- The visible back of a prosthetic hand's palm, covering circuit board, leads and finger drives.
- Datum: wrist axis at the wrist face; z toward the fingers, y toward the palm.
- It meets the palm-side cover on the plane y = 3. A lip on that cover reaches 1.65 mm behind the plane, inside this cover's side walls with 0.2 mm of play, and centres it. The palm is about 80 mm wide.
- Knuckle axes at x = −30.75, −10.25, 10.25, 30.75 and z = 97.5, 102, 97.5, 91.5, leaning −2, 0, 2.5 and 4° sideways. Each finger is 14.6 mm wide there, 15 mm over the heads of its pivot pin, reaches 7.5 mm behind its axis and swings 90° toward the palm.
- Behind each knuckle a 4.8 mm return spring moves in the finger's middle plane.
- Each finger stands on a metal frame 12 mm wide, which starts 10 mm below the knuckle axis and reaches 9 mm behind it.
- Three M2 screws come from the palm side at (x, z) = (−20, 75), (19.5, 75), (16.1, 17), through a chassis whose back is at y = −12.
- Board and plugs reach y = −17, with leads behind them.
- The wrist housing is 52.7 mm across.
- Handled daily, often taken off for service; 150 a year.

At 150 a year a mould for this double-curved shell with four undercut knuckles would not pay back. I sinter it in PA12, then smooth and lacquer it.

The wall is 1.8 mm. Behind the lower part of the board that leaves about 5 mm for the leads, and less toward its top. Four domed fairings, 19 mm wide, cover the knuckles and blend into the back with a 2.4 mm radius. Each has a gate 16.2 mm wide, 0.8 mm clear of the finger on either side and 0.6 mm clear of its pivot pin's heads, and a 5.4 mm channel for the return spring. Beside the gates the wall is thinner: 1.4 mm at most, and about 1 mm at the top edge.

Frequent removal would wear threads cut in nylon. Three posts therefore run inward to the chassis at y = −12, with 3 mm holes for melted-in M2 inserts. The posts bear on metal, so tightening the screws does not bend the shell.

The edge stops 0.15 mm short of the parting plane, which leaves an even seam. The lower end is cut to 53.7 mm round the wrist housing.

The model, in CadQuery:

```python
"""Back cover."""

import math
import cadquery as cq

SPIGOT_D = 52.7
PLATE_TOP = 4
FINGER_PITCH = 20.5
FINGERS = {"index": (-1.5 * FINGER_PITCH, 97.5, -2), "middle": (-0.5 * FINGER_PITCH, 102, 0), "ring": (0.5 * FINGER_PITCH, 97.5, 2.5), "little": (1.5 * FINGER_PITCH, 91.5, 4)}
ANCHOR = (-2.5, 5.5)
TAIL_R = 5
TAIL_EYE_R = 1.8
SPRING_PIN = (-7.2, -23)
SPRING_WAY = 5.4
SPRING_ROOM_Y = -10.2
FRAME_W = 12
FRAME_Y = 9
FRAME_TOP = -10
CHASSIS_BACK = -12
COVER_SCREWS = [(-20, 75), (19.5, 75), (16.1, 17)]
COVER_WALL, PARTING_Y, SEAM = 1.8, 3, 0.15
PALM_ROWS = [
    (0.6, -29, 29, -28.6, 28.6, 2, 2, 0, 0),
    (5.5, -33.8, 33.8, -28.8, 28.2, 2.2, 2.1, 0, 0),
    (11, -37, 37, -28.4, 27, 2.6, 2.3, -1, 0),
    (20, -38.6, 38.6, -27.2, 24.5, 3.2, 2.8, -2, 0),
    (37, -39.5, 39.5, -25, 17.5, 3.8, 4.6, -3, 0),
    (48, -39.7, 39.7, -23.6, 13.4, 3.8, 7, -3, 0),
    (66, -39.7, 39.7, -21, 13, 3.8, 8, -3, 1),
    (77, -39.7, 39.7, -18.4, 13, 3.8, 8.5, -3, 4),
    (84, -39, 39, -14.8, 13, 4, 9.5, -2, 6),
    (88.5, -37, 37, -9.5, 12.2, 4, 9.5, -1, 6),
]
FAIRING_ROWS = [
    (-27, -4, 4, -11, 5, 2.4, 3, 0, 0),
    (-19, -8, 8, -14.6, 8, 2.6, 4, 0, 0),
    (-11, -9.4, 9.4, -15, 9, 2.6, 4, 0, 0),
    (-3, -9.5, 9.5, -14, 9, 2.6, 4, 0, 0),
    (2, -9.3, 9.3, -12.5, 9, 2.8, 4, 0, 0),
    (6.5, -8.8, 8.8, -10.8, 9, 3.2, 4, 0, 0),
]
FAIRING_TOP, FAIRING_SIDE, FAIRING_BLEND, FINGER_GATE = 6, 2, 2.4, 16.2
POST_D = 6
INSERT_D = 3
INSERT_L = 4
FAR = 60  # past the cover's outside in x and y


def section(z, x0, x1, y0, y1, n_back, n_front, mid, tilt, count=40):
    """A closed curve across z. Fullness 2 is an ellipse, 6 nearly square."""
    fine = []
    for k in range(721):
        angle = math.radians(90 + k / 2)
        c, s = math.cos(angle), math.sin(angle)
        n, high = (n_front, y1 - mid) if s > 0 else (n_back, y0 - mid)
        fine.append(cq.Vector((x0 + x1) / 2 + (x1 - x0) / 2 * math.copysign(abs(round(c, 9)) ** (2 / n), c), mid + high * abs(s) ** (2 / n), 0))
    run = [0]
    for a, b in zip(fine, fine[1:]):
        run.append(run[-1] + (b - a).Length)
    points, i = [], 0
    for k in range(count):
        s = run[-1] * k / count
        while run[i + 1] <= s:
            i += 1
        points.append(fine[i] + (fine[i + 1] - fine[i]) * ((s - run[i]) / (run[i + 1] - run[i])))
    slope = math.tan(math.radians(tilt))
    curve = cq.Edge.makeSpline([cq.Vector(p.x, p.y, z - slope * p.x) for p in points], periodic=True, parameters=list(range(count + 1)))
    return cq.Wire.assembleEdges([curve])


def even(rows, count):
    """Rows at even steps, on curves that pass through the given ones without overshoot."""
    steps = [math.hypot(b[0] - a[0], max(abs(v - u) for u, v in zip(a[1:5], b[1:5]))) for a, b in zip(rows, rows[1:])]
    rates = [[(v - u) / h for u, v in zip(a, b)] for a, b, h in zip(rows, rows[1:], steps)]
    slopes = [rates[0], *([2 * p * q / (p + q) if p * q > 0 else 0 for p, q in zip(a, b)] for a, b in zip(rates, rates[1:])), rates[-1]]
    for i in range(count):
        s, k = i * sum(steps) / (count - 1), 0
        while k < len(steps) - 1 and s > steps[k]:
            s, k = s - steps[k], k + 1
        t, h = s / steps[k], steps[k]
        yield [(1 + 2 * t) * (1 - t) ** 2 * a + t * (1 - t) ** 2 * h * p + t * t * (3 - 2 * t) * b + t * t * (t - 1) * h * q for a, b, p, q in zip(rows[k], rows[k + 1], slopes[k], slopes[k + 1])]


def body(rows, count=22, points=28):
    return cq.Workplane(obj=cq.Solid.makeLoft([section(*row, points) for row in even(rows, count)]))


def inside(rows, wall):
    """The rows of the room behind a wall."""
    out = []
    for k, row in enumerate(rows):
        a, b = rows[max(k - 1, 0)], rows[min(k + 1, len(rows) - 1)]
        out.append((row[0], *(row[i] + wall * math.hypot(1, (b[i] - a[i]) / (b[0] - a[0])) * (1 if i % 2 else -1) for i in range(1, 5)), *row[5:]))
    return out


KNUCKLES = [cq.Location(cq.Vector(x, 0, z), cq.Vector(0, 1, 0), splay) for x, z, splay in FINGERS.values()]


def palm_room(wall=COVER_WALL):
    rows = inside(PALM_ROWS, wall)
    return body([(0, *rows[0][1:]), *rows[1:-1], (rows[-1][0] - wall, *rows[-1][1:])], 26, 48)


palm_skin = body(PALM_ROWS, 30, 48)
crown = (
    cq.Workplane("YZ")
    .polyline([(-FAR, -FAR), (FAR, -FAR), (FAR, FAIRING_SIDE - 3), (PARTING_Y + 1, FAIRING_SIDE - 3), (-2, FAIRING_TOP + 2), (-FAR, FAIRING_TOP + 2)])
    .close()
    .extrude(FAR, both=True)
)
arch = (
    cq.Workplane("XZ")
    .polyline([(-12, -FAR), (12, -FAR), (12, FAIRING_SIDE - 1.5), (0, FAIRING_TOP + 1.9), (-12, FAIRING_SIDE - 1.5)])
    .close()
    .extrude(FAR, both=True)
    .edges("|Y and >Z")
    .fillet(12)
)
fairing = body(FAIRING_ROWS, 14).intersect(crown.intersect(arch))
fairings = [fairing.val().moved(knuckle) for knuckle in KNUCKLES]

# room for one finger's root, its frame and its spring
sweep = ANCHOR[0] - TAIL_R - TAIL_EYE_R - 0.35
gate = (
    cq.Workplane(origin=(0, -8.4, -16))
    .box(FINGER_GATE, FAR, 26, centered=(True, False, False))
    .edges("|Z")
    .fillet(4)
)
frame_room = (
    cq.Workplane(origin=(0, -FRAME_Y - 0.5, -30))
    .box(FRAME_W + 1, FAR, FRAME_TOP + 2.5 + 30, centered=(True, False, False))
    .edges("|Z")
    .fillet(0.6)
)
spring_room = (
    cq.Workplane("YZ")
    .polyline([(SPRING_ROOM_Y, SPRING_PIN[1]), (0, SPRING_PIN[1]), (0, 10), (sweep, 10), (sweep, 4), (SPRING_ROOM_Y, 2)])
    .close()
    .extrude(SPRING_WAY / 2, both=True)
)
finger_room = gate.union(frame_room).union(spring_room)

# outside, up to the parting plane
cover = palm_skin
for part in fairings:
    cover = cover.union(part)
cover = cover.cut(
    cq.Workplane(origin=(0, PARTING_Y - SEAM, -1)).box(2 * FAR, FAR, 2 * FAR + 1, centered=(True, False, False))
)

# blend the fairings into the palm, leaving the edges they had before
old_edges = cq.Compound.makeCompound([edge for shape in (palm_skin.val(), *fairings) for edge in shape.Edges()])


def is_root(edge):
    middle = edge.positionAt(0.5)
    return middle.y < -FRAME_Y and cq.Vertex.makeVertex(*middle.toTuple()).distance(old_edges) > 0.01


cover = cover.edges().filter(is_root).fillet(FAIRING_BLEND)

cover = cover.cut(palm_room())
for knuckle in KNUCKLES:
    cover = cover.cut(finger_room.val().moved(knuckle))
cover = cover.cut(cq.Workplane(origin=(0, 0, -1)).circle(SPIGOT_D / 2 + 0.5).extrude(PLATE_TOP + 1))

# screw posts with holes for the inserts
screws = cq.Workplane("XZ", origin=(0, CHASSIS_BACK, 0)).pushPoints(COVER_SCREWS)
posts = screws.circle(POST_D / 2 + 0.2).extrude(FAR + CHASSIS_BACK).intersect(palm_room(COVER_WALL / 2))
inserts = screws.circle(INSERT_D / 2).extrude(INSERT_L + 0.6, combine=False)

result = cover.union(posts).cut(inserts)
```
